Design the threaded core of a hand nut that holds a microphone in its cradle. The nut stays on the cradle when the microphone is taken out.

Heights are from the underside of the cradle's floor, up positive.

- The floor is nylon, 2 mm thick, with a 26.5 mm hole in which the part turns.
- The microphone's stub has a 20 mm nose, then an M22 x 1 male thread that starts at -3 and runs on upward. The nose must pass through.
- The pull is 280 N, downward on the stub.
- Above the floor, a recess 33 mm across has its roof at +5.7.
- A moulded grip with a 23.9 mm bore, 6 mm long, drives the part from -12.5 to -6.5.
- 20,000 a year. It's turned by hand whenever the microphone is moved.

The pull has to go into the floor, so a 29 mm flange bears under it: 280 N on about 109 mm² is 2.6 MPa, easy for nylon. Above the flange a 26 mm journal turns in the hole. It has a standard groove, 25.2 mm across and 1.3 wide, for a snap ring. With a 0.5 mm shim under the ring, which is 1.2 mm thick, 0.3 mm of play remains and the nut spins freely while captive.

The journal ends at +5, which is 0.7 mm short of the recess's roof. Its M22 x 1 thread is 9.5 mm long, of which 8 mm engages. Below the thread the bore is 21 mm, so the 20 mm nose passes and the tap can run out.

I turn it from brass C360 tube, which cuts quickly. The 24 mm neck takes the grip, pressed over a knurl. White paint covers what shows.

CAD program (CadQuery, mm):

```python
"""Nut bush, drawn without the knurl on its neck. Z = 0 is its lower end, 12.5 mm below the underside of the cradle's floor."""

import cadquery as cq

CRADLE_Z = 22.5
SKIRT_H = 3.5
FLOOR_T = 2
NECK_D = 24
BUSH_Z, BUSH_BORE, BUSH_THREAD_L = 13.5, 21, 9.5
FLANGE_D, FLANGE_T, JOURNAL_D, JOURNAL_H = 29, 1.5, 26, 5
GROOVE_D, GROOVE_W, SHIM_T = 25.2, 1.3, 0.5  # groove for a snap ring SW 26
BUSH_SHOULDER = CRADLE_Z + SKIRT_H - BUSH_Z
BUSH_H = BUSH_SHOULDER + JOURNAL_H
GROOVE_Z = BUSH_SHOULDER + FLOOR_T + SHIM_T + 0.2
THREAD_D = 22


flange, thread = BUSH_SHOULDER - FLANGE_T, BUSH_H - BUSH_THREAD_L
bush = (
    cq.Workplane("XZ")
    .polyline([
        (BUSH_BORE / 2, 0), (NECK_D / 2, 0), (NECK_D / 2, flange), (FLANGE_D / 2, flange), (FLANGE_D / 2, BUSH_SHOULDER),
        (JOURNAL_D / 2, BUSH_SHOULDER), (JOURNAL_D / 2, BUSH_H), (THREAD_D / 2, BUSH_H), (THREAD_D / 2, thread), (BUSH_BORE / 2, thread),
    ])
    .close()
    .revolve(360, (0, 0), (0, 1))
    .faces(">Z").edges(cq.selectors.RadiusNthSelector(-1)).chamfer(0.3)
    .faces("<Z").edges(cq.selectors.RadiusNthSelector(-1)).chamfer(0.3)
)
groove = cq.Workplane("XY", origin=(0, 0, GROOVE_Z)).circle(FLANGE_D / 2).circle(GROOVE_D / 2).extrude(GROOVE_W)

result = bush.cut(groove)
```
